- 1,200,000 a year, two to each planet pinion.
- Sits between the pinion's end and a fixed bronze washer, takes the pinion's end thrust and stops the needle cages from walking out.
- Pin through it: 20 mm. Pinion hub: 32 mm across, bore 26.
- Bronze washer: 32.5 across, with oil slots from 11.75 mm radius out to its rim.
- The walls are 34.5 apart; the pinion is 31 wide and each of the two bronze washers 1 thick. End float should be about 0.5.
- Thrust: what remains of two opposed tooth thrusts of 0.83 kN. Speed up to 4,400 rpm.
- Oil from the needles has to get out past it.

The stack leaves 1.5 mm for two washers and the float, so each is 0.5 mm thick. Its thickness feeds straight into the float and is held to 0.01 mm.

Needle cages and bronze both rub on it, so it is tool steel O1: stamped from annealed strip, hardened, ground on both faces and tumbled. The outside matches the 32 mm hub. The 20.2 bore leaves it free to turn on the pin.

Six 2 mm holes lie on a 13 mm radius, exactly over the edge of the pinion's bore. Their inner halves open to the needles, and the bronze washer's slots pass across them and carry the oil away. At four times the finished thickness the holes pierce easily.

The part in OpenSCAD (millimetres):

```openscad
// Steel washer.

$fn = 96;

PINION_HUB_D = 32;
WASHER_BORE = 20.2;
STEEL_T = 0.5;
WASHER_HOLES = 6;
WASHER_HOLE_D = 2;
WASHER_HOLE_R = 13;

module ring(d, bore, width) {
    linear_extrude(width)
        difference() {
            circle(d = d);
            circle(d = bore);
        }
}

module washer() {
    eps = 0.01;
    difference() {
        ring(PINION_HUB_D, WASHER_BORE, STEEL_T);
        for (i = [0 : WASHER_HOLES - 1])
            rotate(i * 360 / WASHER_HOLES)
                translate([WASHER_HOLE_R, 0, -eps])
                    cylinder(d = WASHER_HOLE_D, h = STEEL_T + 2 * eps);
    }
}

washer();
```
